Motorcycle crash bars stand on an engine guard through split clamps. This part is the half that is welded to the bar's leg; the other half is loose.

- The guard tube is 25 mm across, powder coated. The datum is its axis.
- The leg, a 25 mm tube with a 32 mm notch, is welded on the crown. This part seals it, so hot air needs a way out.
- Inboard, two M6 screws, 20 mm from the datum and 37 mm apart, draw the halves together through ears welded on later. The halves must not touch there.
- Outboard, the loose half has two T-shaped tongues, 24 mm apart: necks 8 mm wide, heads 16 mm wide and 6 mm long. They pull with up to 12 kN in all.
- The bar has a second clamp on a tube that runs another way, and both go on in one movement.
- 2,400 a year, in salt and mud.

At 2,400 a year a pressed shell is worth its die. The blank is laser cut from 3 mm S355 and formed half round, with a 25.4 mm bore that leaves 0.2 mm all round for paint. It is 56 mm long, enough for the leg and both ears.

The outboard edge runs 6 mm past the bore's middle and has two T-slots. Their throats are 8.6 mm wide and their pockets 16.6 mm, so the tongues have 0.3 mm on each side. The pockets are 7.5 mm deep, 1.5 mm more than the heads, which lets the loose half swing in. The pull stays in the plane of the sheet, so the edge isn't bent open.

The inboard edge stops 1.2 mm short of the bore's middle, which leaves 1 mm to the split once the crown sits on the tube. Both edges run straight and flare, by 20° inboard and 10° outboard, so the shell can come on at a slant. A 3 mm hole in the crown vents the leg.

CAD program (CadQuery, mm):

```python
"""Saddle. The welded clamp half. Its two slots take the cap's tongues.

The origin is the middle of the bore. With the crown on the tube, it lies 0.2 mm from the tube's axis, away from the leg.
x runs inboard, y toward the leg and z along the tube.
"""

import math

import cadquery as cq

tube_d = 25
tube_r = tube_d / 2
vent_d = 3
clamp_length = 56
clamp_t = 3
clamp_gap = 2
lip_flare, hook_flare = 20, 10  # the edges run straight and open, so that both saddles of a bar go on at once
coat_room = 0.2  # on the bore's radius, for the powder on tube and clamp
clamp_bore_r = tube_r + coat_room
clamp_r = clamp_bore_r + clamp_t
hook_pitch, hook_head, hook_neck, hook_play = 24, 16, 8, 0.3
hook_depth, hook_room = 6, 1.5  # a head's or claw's depth, and the room to swing the cap


def trough(r):
    """The section of a half shell's face of radius r: lip end, lip tangency, hook tangency, hook end."""
    lip, hook = math.radians(lip_flare), math.radians(180 - hook_flare)
    lip_y, hook_y = clamp_gap / 2 + coat_room, -hook_depth
    return [
        ((r - lip_y * math.sin(lip)) / math.cos(lip), lip_y),
        (r * math.cos(lip), r * math.sin(lip)),
        (r * math.cos(hook), r * math.sin(hook)),
        ((r - hook_y * math.sin(hook)) / math.cos(hook), hook_y),
    ]


def t_slot(z, throat, width):
    """A T-shaped cut in a shell's hooked edge, as (y, z) corners. Its shoulders are level with the bore's middle."""
    half = [(-hook_depth - 1, throat / 2), (0, throat / 2), (0, width / 2), (hook_depth + hook_room, width / 2)]
    return [(y, z - w) for y, w in half] + [(y, z + w) for y, w in reversed(half)]


saddle_cuts = [t_slot(side * hook_pitch / 2, hook_neck + 2 * hook_play, hook_head + 2 * hook_play) for side in (1, -1)]


def shell(cuts):
    """A half shell for 25 mm tube, with a lip on the screws' side and hooks on the other."""
    outside, inside = trough(clamp_r), trough(clamp_bore_r)
    part = (
        cq.Workplane("XY")
        .moveTo(*outside[0])
        .lineTo(*outside[1])
        .threePointArc((0, clamp_r), outside[2])
        .lineTo(*outside[3])
        .lineTo(*inside[3])
        .lineTo(*inside[2])
        .threePointArc((0, clamp_bore_r), inside[1])
        .lineTo(*inside[0])
        .close()
        .extrude(clamp_length / 2, both=True)
    )
    for cut in cuts:
        part = part.cut(cq.Workplane("YZ").polyline(cut).close().extrude(-tube_d))
    return part


half = shell(saddle_cuts)
vent = cq.Workplane("XZ").circle(vent_d / 2).extrude(-tube_d)  # vents the leg in welding

result = half.cut(vent)
```
